- Joins a dispenser's piston shaft to its lifting head, and shifts the shaft slightly to correct the volume. The piston's area is 507 mm²; the error to correct is a few tenths of a millilitre.
- Datum: the shaft's top face; z upwards.
- Shaft: 18 mm outside, 10 mm bore, with a 3 mm cross pin, 16 mm long, at z = −7.
- Head: 30 mm inside thread, pitch 1, from z = −0.5 to 7.5; above it a plain 30.6 mm bore to z = 15.5.
- A 27 × 2 mm rubber ring between nut and bore is the brake. It must exceed the piston's drag of 0.2 N m.
- A cap closes over it; the lowest ceiling above it is at z = 27.
- Turned by hand without tools, and screwed right out for cleaning.
- Load: 60 N pull, 100 N push.
- Steam at 121 °C, piston drawn. 5,000 a year.

One turn moves the piston 1 mm, or 0.51 mL, so the fine thread suits an error of tenths. Twelve flutes on the head make each flute 0.04 mL.

The push passes through a flat shoulder onto the shaft's end. The pull passes through the pin in a stud 9.7 mm across and 14 mm long. The pin bears on 3 × 5.7 mm of stud, since a 4 mm hole runs up its middle: 60 N gives 3.5 MPa. Polypropylene carries that and the steam.

The brake's groove is 27.05 mm across, centred at z = 12.5. In the 30.6 mm bore the 2 mm ring is squeezed to 1.78 mm, or 11%. I estimate 0.5 N m from it, which has to be tested.

The fluted head stands 10 mm above the bore's rim for the fingers and ends at z = 25.5, under the cap. It is hollow, to keep the walls even, with four ribs for a key if the nut sticks.

Two slides mould the thread and the groove. The pin's hole is drilled afterwards.

The part in FreeCAD (millimetres):

```python
"""Calibration nut."""

import math
import FreeCAD as App
import Part
from FreeCAD import Vector

PLAY = 0.3
SHAFT_D = 18
SHAFT_BORE = 10
STUD_L = 14
PIN_D = 3
PIN_AT = 7
STUD_D = SHAFT_BORE - PLAY
CAL_D = 30
CAL_H = 25.5
CAL_THREAD_L = 9.5
CAL_BORE = 30.6
CAL_GROOVE = 27.05
CAL_SEAL_Z = 12.5
CAL_HUB = 15.5
CAL_FLUTES = 12


def outline(*corners):
    """A face in the XZ plane through corners (u, v)."""
    points = [Vector(u, 0, v) for u, v in corners]
    return Part.Face(Part.makePolygon(points + points[:1]))


def rod(d, start, end):
    way = end - start
    return Part.makeCylinder(d / 2, way.Length, start, way)


def flutes(count, r, z, length, taper, d, depth):
    """Round grooves up a cone that narrows by taper from radius r at height z."""
    start = Vector(r + d / 2 - depth, 0, z)
    groove = rod(d, start, start + Vector(-math.tan(math.radians(taper)) * length, 0, length))
    return [groove.rotated(Vector(0, 0, 0), Vector(0, 0, 1), 360 * (k + 0.5) / count) for k in range(count)]


def pin_hole(z):
    return rod(PIN_D, Vector(0, -SHAFT_D, z), Vector(0, SHAFT_D, z))


def rectangle(x, length, width, z):
    """A wire around (x, 0, z)."""
    a, b = length / 2, width / 2
    return Part.makePolygon([Vector(x - a, -b, z), Vector(x + a, -b, z), Vector(x + a, b, z),
                             Vector(x - a, b, z), Vector(x - a, -b, z)])


drilled = True

r, land, groove = CAL_D / 2, CAL_BORE / 2 - 0.15, CAL_GROOVE / 2
profile = outline((2, -STUD_L), (STUD_D / 2 - 0.13, -STUD_L), (STUD_D / 2, 0), (r, 0), (r, CAL_THREAD_L), (land, CAL_THREAD_L), (land, CAL_SEAL_Z - 1.5), (groove, CAL_SEAL_Z - 1.3), (groove, CAL_SEAL_Z + 1.3),
                  (land, CAL_SEAL_Z + 1.5), (land, CAL_HUB), (land - 0.2, CAL_H), (r - 3.1, CAL_H), (r - 3.4, 3), (2.2, 3))
part = profile.revolve(Vector(0, 0, 0), Vector(0, 0, 1), 360)

# round the outer top edge
rim = [e for e in part.Edges
       if isinstance(e.Curve, Part.Circle) and abs(e.Curve.Radius - (land - 0.2)) < 1e-4]
part = part.makeFillet(0.8, rim)

part = part.cut(flutes(CAL_FLUTES, land, CAL_HUB + 0.5, CAL_H - CAL_HUB, 1.2, 5, 1))

# ribs for a key
rib_h = CAL_H - 4
inset = 2 * rib_h * math.tan(math.radians(1))
rib = Part.makeLoft([rectangle(r - 5, 5, 2.2, 3),
                     rectangle(r - 5, 5 - inset, 2.2 - inset, 3 + rib_h)], True, True)
part = part.fuse([rib.rotated(Vector(0, 0, 0), Vector(0, 0, 1), 90 * k) for k in range(4)])

if drilled:
    part = part.cut(pin_hole(-PIN_AT))

result = part.removeSplitter()
Part.show(result)
```
